- Job: the fixed outer body of a robot joint motor. It holds the stator, joins two end covers and passes heat to them.
- Datum: rear end, z = 0; front end at z = 67.5 mm; 0° on x.
- Stator stack: 104.92 mm diameter, z 7.5 to 59.5, inserted from the rear. A tab 2.9 wide reaches radius 53.25 at 0°. Insulating plates of 103 diameter, 1 thick, lie on both ends.
- Covers: spigots of 106.96 diameter enter 5.5 at each end, each with a 1.5 mm O-ring.
- Each cover has 12 M2.5 screws on 112.5 from 0°, reaching up to 4.5 deep, and a 2 × 6 dowel at radius 56 that stands out 2. Dowels: +75° front, −75° rear.
- Load: 20 N·m from the stator; about 120 W of heat.
- Room: 130 mm diameter. IP54.
- 600 a year.

The covers centre the rotor and the stack surrounds it, so the three inner seats must share one axis. I turn the drum from 6061-T6 tube and bore them in one chucking.

- The stator seat is 105 mm. A step of 103.6 mm stops the stack at z 59.5 and clears the insulating plate.
- Adhesive carries the torque: 20 N·m at 52.5 mm radius is 381 N over 17,150 mm², only 0.02 MPa. Three shallow grooves hold extra glue. Heat is the harder load: from 20 to 95 °C the aluminium seat outgrows the steel stack by 105 mm × 11.6 × 10⁻⁶ × 75 = 0.09 mm, more than the 0.08 mm of play that the glue fills. So the glue must be cured at 100 °C, with drum and stack both hot; the drum then closes on the stack as it cools, and doesn't pull away in use.
- A broached keyway, 3 mm wide, takes the tab. It reaches radius 53.35, short of the 53.5 cover seats, so it doesn't cut the O-rings' sealing faces.
- The cover seats are 107 mm and 5.8 deep, with a 20° lead-in for the O-rings.
- At 117 mm outside, 1 mm of metal remains outside the M2.5 threads.
- The 28 outer ring grooves start at 6.3 mm, just past the tips of the screw holes.

The model, in CadQuery:

```python
"""Drum. The finned shell; its rear end is at z = 0."""

import math
import cadquery as cq

OUTER_D = 117
FRONT_FACE_Z = 77
FRONT_RIM, REAR_RIM = 4.5, 5  # from a cover's face to its joint with the drum
EDGE = 0.4  # broken edges
LEAD_IN = 0.5
RAMP_L, RAMP_ANGLE = 1.2, 20  # the lead-in for the covers' O-rings
RAMP_D = 2 * RAMP_L * math.tan(math.radians(RAMP_ANGLE))
RIM_PCD, RIM_COUNT = 112.5, 12
GROOVE_COUNT, GROOVE_PITCH, GROOVE_W, GROOVE_DEPTH = 28, 2, 0.9, 0.7  # cooling grooves of the drum
RIM_HOLE = (2.5, 5.2, 2.05, 5.9, 140)  # M2.5
DOWEL_SEAT = (2, 4.2, 1.85, 4.8, 140)  # reamed H7
DRUM_Z = REAR_RIM
DRUM_L = FRONT_FACE_Z - FRONT_RIM - REAR_RIM
GROOVE_START = (DRUM_L - (GROOVE_COUNT - 1) * GROOVE_PITCH) / 2
SPIGOT_D = 107
SPIGOT_L = 5.5
SPIGOT_SEAT_L = SPIGOT_L + 0.3
PAD_H = 11.5
DOWEL_R = 56
DOWEL_ANGLE = 75
STATOR_D = 105
SHEET_T, SHEETS = 0.5, 104  # self-bonding sheet, baked in a fixture; sheets are added or left out to hold the stack within 0.25
STACK_Z, STACK_L = PAD_H + 1, SHEET_T * SHEETS
STEP_D = 103.6  # the drum's step that the stack stops on
TAB_W, TAB_R, TAB_PLAY = 3, 53.25, 0.1  # keys each sheet in the drum; its keyway stays inside the covers' seats
GLUE_GROOVES, GLUE_GROOVE_W, GLUE_GROOVE_DEPTH = (16, 33, 50), 2, 0.2  # from the drum's rear end


def chamfered(corners):
    """Points (diameter, z) of an outline whose corners are (diameter, z) or (diameter, z, chamfer)."""
    points = []
    for k, (d, z, *size) in enumerate(corners):
        for other in (corners[k - 1], corners[(k + 1) % len(corners)]) if size else ():
            share = size[0] / math.hypot((other[0] - d) / 2, other[1] - z)
            points.append((d + share * (other[0] - d), z + share * (other[1] - z)))
        if not size:
            points.append((d, z))
    return points


def turned(corners):
    """A turned piece, from the corners of its half section."""
    return (
        cq.Workplane("XZ")
        .polyline([(d / 2, z) for d, z in chamfered(corners)])
        .close()
        .revolve(360, (0, 0, 0), (0, 1, 0))
    )


def blind_hole(size, depth, drill, drilled, point):
    """What a tapped, reamed or drilled blind hole takes away, from z = 0 downward."""
    tip = drill / 2 / math.tan(math.radians(point / 2))
    step = [(drill, -depth), (drill, -drilled)] if drill < size else []
    return turned([(0, 0), (size, 0), (size, -depth), *step, (0, -drilled - tip)])


def polar(radius, angle, z=0):
    return (radius * math.cos(math.radians(angle)), radius * math.sin(math.radians(angle)), z)


STACK_TOP = STACK_Z + STACK_L - DRUM_Z
DRUM_SECTION = [
    (OUTER_D, 0, EDGE), (OUTER_D, DRUM_L, EDGE),
    (SPIGOT_D + RAMP_D, DRUM_L), (SPIGOT_D, DRUM_L - RAMP_L), (SPIGOT_D, DRUM_L - SPIGOT_SEAT_L), (STEP_D, DRUM_L - SPIGOT_SEAT_L, EDGE),
    (STEP_D, STACK_TOP), (STATOR_D, STACK_TOP), (STATOR_D, SPIGOT_SEAT_L, LEAD_IN),
    (SPIGOT_D, SPIGOT_SEAT_L), (SPIGOT_D, RAMP_L), (SPIGOT_D + RAMP_D, 0)]

grooves = (
    cq.Workplane("XZ")
    .pushPoints([(OUTER_D / 2, GROOVE_START + k * GROOVE_PITCH) for k in range(GROOVE_COUNT)])
    .rect(2 * GROOVE_DEPTH, GROOVE_W)
    .pushPoints([(STATOR_D / 2, z) for z in GLUE_GROOVES])
    .rect(2 * GLUE_GROOVE_DEPTH, GLUE_GROOVE_W)
    .revolve(360, (0, 0, 0), (0, 1, 0))
)
keyway = cq.Workplane("XY").box(TAB_R + TAB_PLAY, TAB_W, DRUM_L, centered=(False, True, False))  # the stator's keyway

rim_hole = blind_hole(*RIM_HOLE).val()
holes = (
    cq.Workplane("XY")
    .polarArray(RIM_PCD / 2, 0, 360, RIM_COUNT)
    .eachpoint(lambda loc: rim_hole.moved(loc), True)
    .add(blind_hole(*DOWEL_SEAT).translate(polar(DOWEL_R, DOWEL_ANGLE)))
)

drum = (
    turned(DRUM_SECTION)
    .cut(grooves)
    .cut(keyway)
    .cut(holes.translate((0, 0, DRUM_L)))
    .cut(holes.rotate((0, 0, 0), (1, 0, 0), 180))
)

result = drum
```
